- Holds the elbow motor of a robot arm and lets its belt be tightened.
- Datum: the motor's axis, x along the arm toward the elbow.
- Motor: 60 mm square flange, 50 mm pilot standing 2.5 mm proud, four M4 threads on a 70 mm circle at 45°.
- Arm casting: three M4 threads at (−39, −20), (40, −16) and (40, 12), in a flat pocket from x −49.5 to 50.5 and y ±32.5. The pocket's two corners at +y are cut off on a slant, from (28, 31) to (46, 21) and from (−32, 27) to (−49, −13).
- The belt runs along a line at 169.5° to x. The motor needs at least 2.5 mm of travel on it.
- Belt pull: up to 135 N at peak.
- Dry, under a cover.
- Yearly need: 60.

The motor has to slide while the threads in the casting stay put, so the plate has slots over the three threads and plain holes for the motor. The slots are 4.5 mm wide and lie at 169.5°. They allow 1.5 mm each way, 3 mm in all.

A flat laser-cut blank of S235 does this without any machining. At 4 mm it is thicker than the motor's 2.5 mm pilot, which centres in a 50.3 mm hole and stays below the far face. Four 4.5 mm holes on the 70 mm circle take the motor's screws.

The outline, 97 x 62 mm, is drawn round the slots and the motor's holes with 7 mm corners and fits the pocket. Three M4 screws clamp it, and their friction has to hold only 135 N. Zinc plating keeps it from rusting.

The part in OpenSCAD (millimetres):

```openscad
// J3 motor plate.

$fn = 96;

clear = 4.5;        // M4
pilot = 50;
plate = 4;
bolts = [70, 4];    // circle diameter, count
belt_way = 169.5;   // from the joint to its motor
plate_slots = [[-39, -20], [40, -16], [40, 12]];

corner_r = 7;
plate_outline = [[42, -24], [42, 14], [24, 24], [-24, 24], [-41, -16], [-41, -24]];

module outline() {
    hull()
        for (at = plate_outline)
            translate(at) circle(r = corner_r);
}

module bolt_holes() {
    for (k = [0 : bolts[1] - 1])
        rotate(45 + 360 * k / bolts[1])
            translate([bolts[0] / 2, 0])
                circle(d = clear);
}

module slot() {
    rotate(belt_way)
        hull()
            for (end = [-1.5, 1.5])
                translate([end, 0]) circle(d = clear);
}

linear_extrude(height = plate)
    difference() {
        outline();
        circle(d = pilot + 0.3, $fn = 192);
        bolt_holes();
        for (at = plate_slots)
            translate(at) slot();
    }
```
